This fitting joins a 40 mm carbon arm tube to a drone's hinge and folds down 90°. We need 3,000 a year. Datum: arm axis and joint face, distances outward.

The body's tongue is 10 mm wide, centred 1 mm to the right of the axis as you look outward, and reaches 7.5 mm round a pivot 14 mm below the axis and 13.5 mm out. Pivot set: shoulder screw 6 × 20 with M5 end, a 12 × 1 mm friction washer on each side of the tongue, then a 12.04 mm keyed bush 2.2 mm thick, whose key is 4.85 mm wide and reaches 9.4 mm from its centre, and springs 3.8 mm high under the head. The drag is 3.5 N m.

A lock sleeve with a 46.4 mm bore must slide over it all, and its 40.7 mm lip pulls on the fitting's outer end, 61 mm out. The tube is also held by a 5 mm cross pin. Three leads, up to 4 mm thick, pass above the pivot. The load is 144 N upward, 403 mm out. Spray gets everywhere.

The sleeve sets the outside: 46 mm, turned from 7075-T6 bar, then milled and anodised.

The tube sits in a 40.3 mm bore from 27 mm outward, which leaves 34 mm for epoxy and a gap of 0.15 mm all round. At the pin, 45 mm out, the moment is 144 × 0.358 = 52 N m, only 13 MPa in the 2.85 mm wall.

The 10.6 mm slot ends 7.6 mm beyond the pivot. When the arm is folded, this floor lies flat on the tongue's flank and is the stop. Below the pivot the joint face is cut back by 3.6 mm. Without that the lower edge would swing on a 16.2 mm radius into a face 13.5 mm away; now its corner swings on 13.4 mm.

The far cheek has the M5 thread and a seat 2 mm deep for the screw's shoulder. The near cheek has a keyed seat, so the bush can't turn and pass drag to the screw's head.

The model, in CadQuery:

```python
"""End root. From the arm's axis in the joint face, Z runs outward and X down; Y points left as you look outward."""

import math
import cadquery as cq

TUBE_D = 40
KNUCKLE_D = 46
PIVOT_X, PIVOT_Z, PIVOT_D = 14, 13.5, 6
TONGUE_Y = -1
TONGUE_W = 10
TONGUE_R = 7.5
SLOT_W = 10.6
PIVOT_THREAD = 5
SHOULDER_L = 20
BRAKE_T = 1
BRAKE_SEAT = 12.1
BUSH_L = 2.2
BUSH_KEYWAY = 5
BUSH_KEY_AT = 7
BUSH_KEY_ANGLE = 135
DISC_STACK = 3.8
TONGUE_FAR, TONGUE_NEAR = TONGUE_Y - TONGUE_W / 2, TONGUE_Y + TONGUE_W / 2
BRAKE_FLOOR, BUSH_Y = TONGUE_FAR - BRAKE_T, TONGUE_NEAR + BRAKE_T
HEAD_Y = BUSH_Y + BUSH_L + DISC_STACK
SHOULDER_Y = HEAD_Y - SHOULDER_L
SLOT_FLOOR, SLOT_BACK = TONGUE_R + 0.1, 16  # from the pivot; folded, the floor lies flat on the tongue's flank and is the stop
ROOT_L, ROOT_SEAT, ROOT_RELIEF, ROOT_PIN_Z = 61, 27, 3.6, 45
BOND_D = TUBE_D + 0.3
PIN_HOLE = 5.1
WINDOW_X, WINDOW_R, WINDOW_CORNER = 4, 17.5, 5.5  # way for the leads
LEAD_IN = 0.5


def across(x, z):
    """A plane through the piece's XZ at (x, z), looking along +Y."""
    return cq.Workplane(cq.Plane(origin=(x, 0, z), xDir=(1, 0, 0), normal=(0, 1, 0)))


def lead_window():
    y = math.sqrt(WINDOW_R**2 - WINDOW_X**2)
    return (
        cq.Workplane("XY")
        .moveTo(WINDOW_X, y)
        .threePointArc((-WINDOW_R, 0), (WINDOW_X, -y))
        .close()
        .extrude(ROOT_SEAT)
        .edges("|Z")
        .fillet(WINDOW_CORNER)
    )


def keyed(diameter, key):
    """The outline of the pivot bush, or of its seat."""
    angle = math.radians(BUSH_KEY_ANGLE)
    middle = (BUSH_KEY_AT / 2 * math.cos(angle), BUSH_KEY_AT / 2 * math.sin(angle))
    return (
        cq.Sketch()
        .circle(diameter / 2)
        .push([middle])
        .slot(BUSH_KEY_AT, key, angle=BUSH_KEY_ANGLE)
        .reset()
        .clean()
    )


def root():
    r, bond = KNUCKLE_D / 2, BOND_D / 2
    body = (
        cq.Workplane("XZ")
        .polyline([
            (0, 0), (r, 0), (r, ROOT_L - LEAD_IN), (r - LEAD_IN, ROOT_L),
            (bond + LEAD_IN, ROOT_L), (bond, ROOT_L - LEAD_IN), (bond, ROOT_SEAT), (0, ROOT_SEAT),
        ])
        .close()
        .revolve(360, (0, 0, 0), (0, 1, 0))
    )
    slot = (
        cq.Workplane("XY")
        .box(SLOT_BACK + r, SLOT_W, ROOT_SEAT, centered=(False, True, False))
        .translate((PIVOT_X - SLOT_BACK, TONGUE_Y, PIVOT_Z + SLOT_FLOOR - ROOT_SEAT))
    )
    relief = (
        cq.Workplane("XY")
        .box(r + 1 - PIVOT_X, 2 * r, ROOT_RELIEF, centered=(False, True, False))
        .translate((PIVOT_X, 0, 0))
    )
    return (
        body.cut(lead_window())
        .cut(slot)
        .cut(relief)
        .cut(across(PIVOT_X, PIVOT_Z).circle(PIVOT_THREAD / 2).extrude(-r))
        .cut(across(PIVOT_X, PIVOT_Z).circle(PIVOT_D / 2).extrude(SHOULDER_Y))
        .cut(across(PIVOT_X, PIVOT_Z).circle(BRAKE_SEAT / 2).extrude(BRAKE_FLOOR))
        .cut(across(PIVOT_X, PIVOT_Z).placeSketch(keyed(BRAKE_SEAT, BUSH_KEYWAY)).extrude(r))
        .cut(across(0, ROOT_PIN_Z).circle(PIN_HOLE / 2).extrude(KNUCKLE_D, both=True))
    )


result = root()
```
